On a cart's lift, a folded sheet cover is driven by a ball nut. The nut's housing is screwed to the inside of that cover, but folding leaves a gap that differs from machine to machine: 2 mm nominal, 1.5 to 2.5 mm measured.

Fill it. From the middle of the joint, the housing's face is 52 wide and 40 high, with four M5 threads at ±20 across and ±12 up. The cover has 5.5 mm clearance holes at the same places. The screw's peak force of 1,100 N crosses the joint along its height. Fitters choose the filler after gauging the gap. One per machine, 30 machines a year.

The gap is known only at assembly, so the answer is one outline in several thicknesses. The standard piece is 2 mm; the same cutting file serves 1.5 and 2.5 mm sheet. A plate thicker than the gap won't go in, so these three alone leave up to 0.5 mm open, and the screws would then pull the ball nut sideways or bend the cover. Each machine's set therefore also has one foil of 0.1 mm and two of 0.2 mm, cut from 304 foil with the same file and deburred by hand, as tumbling would crease them. Together they make every step of 0.1 mm up to 0.5 mm. The fitter takes the thickest plate that enters the gap and adds foils until less than 0.1 mm is left. The model shows the 2 mm plate; the other plates and the foils differ from it only in `SHIM`, their thickness.

I make it a single plate of 52 x 38 mm, not four loose washers. It stays together while the screws are started, and it supports the cover's sheet between them. It is 2 mm lower than the housing's face, so it doesn't stick out above or below.

The load crosses by friction. Four M5 at about 4 kN each, with a coefficient of 0.15, hold 2.4 kN against 1.1 kN. The holes are therefore plain 5.5 mm clearance and needn't locate anything.

Laser-cut 304 needs no coating, which would add to the thickness. Tumbling takes off the burr, which would otherwise hold the faces apart. The corners have a 2 mm radius.

The model, in CadQuery:

```python
"""Nut shim, lying flat: x is across the joint and y is up it, from its middle; z runs from the housing's face toward the cover."""

import cadquery as cq

SHIM = 2                                            # the standard thickness; the gap measures 1.5 to 2.5, so plates of 1.5 and 2.5 and foils of 0.1 and 0.2 share this outline
NUT_HOLES = (40, 24)
CLEAR = {2: 2.4, 2.5: 2.9, 3: 3.4, 4: 4.5, 5: 5.5, 6: 6.6, 8: 9}

size = (52, 38)
d = 5

result = (
    cq.Workplane("XY")
    .rect(*size)
    .extrude(SHIM)
    .edges("|Z")
    .fillet(2)
    .faces(">Z")
    .workplane(origin=(0, 0, SHIM))
    .rarray(*NUT_HOLES, 2, 2)
    .hole(CLEAR[d])
)
```
